- Top cover over the slit of a rodless cylinder, against workshop dust and chips.
- Lies on a soft plastic backing, 14.7 mm wide and 0.5 mm thick, to which it is bonded. The backing's edges carry hooks and must stay free for at least 0.8 mm each side.
- Runs between two end covers whose outer faces are 580 mm apart. In each, two M3 set screws, 8 mm apart and 23 mm in from the outer face, press it onto a plastic pad.
- A travelling roller lifts it 12.5 mm and lets it down within 56 mm each way, at up to 1,000 mm/s. The tightest bend has a radius of 46 mm.
- Rubber scrapers rub along its top.
- Needed: 1,200 a year.

The band bends and straightens with every stroke, so it has to stay elastic. Stainless spring steel 301, 0.15 mm thick, sees 193,000 × 0.15 / (2 × 46) = 315 MPa at the tightest bend, far below the yield of spring-hard strip. Twice the thickness would double that stress.

It also resists chips and gives the scrapers a smooth, rustproof face.

A width of 12.7 mm is a stocked half-inch strip and leaves 1.0 mm of backing free along each edge. With rounded edges bought in, the only work is cutting to length.

The ends lie 16 mm in from the covers' outer faces. They pass the clamping screws by 7 mm, which leaves some length for the arch over the roller to draw in.

The part in CadQuery (millimetres):

```python
"""Dust band, lifted over the guide roller. It is cut straight, 548 long; its ends are drawn where they lie before the arch draws each in by 1.8."""

import math
import cadquery as cq

LENGTH = 580
TABLE_Y = 200  # where the travelling roller stands, from one cover's outer face
GROOVE_Z = 44.5
ROLLER_D = 8
ROLLER_Z = 53
BAND_W, BAND_T, BAND_INSET = 12.7, 0.15, 16
BACKING_T = 0.5
HUMP_RUN, HUMP_R = 56, 85
HUMP = ROLLER_Z + ROLLER_D / 2 - GROOVE_Z
HUMP_FOOT_R = (HUMP_RUN**2 + HUMP**2) / (2 * HUMP) - HUMP_R
BAND_Z = GROOVE_Z + BACKING_T


def band_z(y):
    """Underside of the dust band's backing, y from the roller's axis."""
    if abs(y) < HUMP_RUN * HUMP_R / (HUMP_R + HUMP_FOOT_R):
        return GROOVE_Z + HUMP - HUMP_R + math.sqrt(HUMP_R**2 - y**2)
    return GROOVE_Z + HUMP_FOOT_R - math.sqrt(HUMP_FOOT_R**2 - max(HUMP_RUN - abs(y), 0) ** 2)


def band_path(inset):
    """The path of the band from cover to cover, measured from the roller's axis."""
    turn = HUMP_RUN * HUMP_R / (HUMP_R + HUMP_FOOT_R)
    foot = (HUMP_RUN + turn) / 2
    return (
        cq.Workplane("YZ", origin=(0, TABLE_Y, 0))
        .moveTo(inset - TABLE_Y, GROOVE_Z)
        .lineTo(-HUMP_RUN, GROOVE_Z)
        .threePointArc((-foot, band_z(-foot)), (-turn, band_z(-turn)))
        .threePointArc((0, band_z(0)), (turn, band_z(turn)))
        .threePointArc((foot, band_z(foot)), (HUMP_RUN, GROOVE_Z))
        .lineTo(LENGTH - inset - TABLE_Y, GROOVE_Z)
        .wire()
    )


band = (
    cq.Workplane("XZ", origin=(0, BAND_INSET, BAND_Z + BAND_T / 2))
    .rect(BAND_W, BAND_T)
    .sweep(band_path(BAND_INSET), transition="transformed")
)

result = band
```
